Fitters reach drives, a coolant tray and the plugs of a robot arm's controller through small openings in a cabinet's flat side walls. Each opening needs a removable cover.

- The opening is 270 mm wide and 115 mm high, with 15 mm corners, in 2 mm sheet.
- M5 nuts sit in the wall at ±146 mm across and ±35 mm up from the opening's centre.
- The wall is flat and free for 13 mm beyond the nuts at the sides; nothing else lies on it there, or within 25 mm above and below the opening.
- Coolant may splash the inner face. There is no pressure.
- It must take a tool to open, and be safe to handle with bare hands.
- A cabinet has four such openings: 160 covers a year.

This is a plain lid, so the cheapest sound answer is a flat blank: 2 mm DC01, laser cut, deburred and painted. No folds are needed at this size, since four screws hold it flat against the wall.

The cover is 314 by 145 mm. It overlaps the opening by 22 mm at each side, where the nuts sit, and by 15 mm above and below, so splashes meet a lap and not an open edge. But a bare lap isn't tight: the cover lies outside the wall, so coolant that runs down its inner face would get behind the lower 15 mm and seep out to the floor. So the cover is bedded on a 2 mm bead of neutral-curing silicone sealant, laid round the opening inside the screws, and is screwed down while the bead is wet. To take the cover off, a fitter removes the screws and slits the bead with a thin blade; it is renewed each time. The holes are 5.5 mm for M5 screws, with their centres 11 mm from the ends.

Corners are rounded to 6 mm and the outline is broken 0.3 mm on both faces, so it doesn't cut hands. It is symmetrical, so it fits either way up.

The model, in build123d:

```python
"""Service panel. Bedded on a bead of silicone sealant round the opening."""

import math
from collections import namedtuple
from build123d import *
from build123d.topology import topo_explore_connected_faces

CLEAR = {2.5: 2.9, 3: 3.4, 4: 4.5, 5: 5.5, 6: 6.6, 8: 9, 10: 11}
SKIN = 2
EDGE_BREAK, SMALL_HOLE = 0.3, 25  # the skins' cut edges are broken, but for holes under this size, which take clinch nuts, screws and controls
Hatch = namedtuple("Hatch", "opening cover screws places")
HATCHES = {"Hatch cover": Hatch((360, 336), (390, 380), (300, 358), [(-1, 260, 296, True)]),  # a larger cover on the same cabinet, not made here
           # three to the drives and the tray under the table, and one to the arm controller's far screws and plugs
           "Service panel": Hatch((270, 115), (314, 145), (292, 70), [(-1, 200, 642, False), (-1, 260, 642, True), (1, 260, 642, True), (1, 260, 250, True)])}
UP = (0, 0, 1)
RIGHT = (1, 0, 0)
HANGING = (Align.CENTER, Align.CENTER, Align.MAX)


def corners(w, h=None, about=(0, 0)):
    return [(about[0] + i * w / 2, about[1] + j * (h or w) / 2) for i in (-1, 1) for j in (-1, 1)]


def top(z, x=0, y=0):
    return Plane((x, y, z), x_dir=RIGHT, z_dir=UP)


def drill(plane, points, d, depth):
    with Locations(*[plane.location * Pos(*p) for p in points]):
        Cylinder(d / 2, depth, align=HANGING, mode=Mode.SUBTRACT)


def shape(points, radius=0):
    """A sketch through points, with rounded corners."""
    area = sum(a[0] * b[1] - b[0] * a[1] for a, b in zip(points, points[1:] + points[:1]))
    with BuildSketch() as sketch:
        Polygon(*(points if area > 0 else points[::-1]), align=None)
        if radius:
            fillet(sketch.vertices(), radius)
    return sketch.sketch


def rectangle(w, h, radius, about=(0, 0)):
    a, b, c, d = corners(w, h, about)
    return shape([a, c, d, b], radius)


def is_square(edge):
    """A cut edge, unlike the line along which a bend begins."""
    one, other = (Face(face).normal_at(edge @ 0.5) for face in topo_explore_connected_faces(edge))
    return abs(one.dot(other)) < 0.5


def hatch_plate(name):
    with BuildPart() as part:
        extrude(rectangle(*HATCHES[name].cover, 6), SKIN)
        drill(top(SKIN), corners(*HATCHES[name].screws), CLEAR[5], SKIN)
    return part.part


sheet = hatch_plate("Service panel")
walls = 1

with BuildPart() as part:
    add(sheet)
    faces = part.faces().sort_by(SortBy.AREA)[-2 * walls:]
    edges = [edge for face in faces for wire in face.wires() if wire.length > math.pi * SMALL_HOLE for edge in wire.edges()]
    chamfer([edge for edge in edges if is_square(edge)], EDGE_BREAK)

result = part.part
```
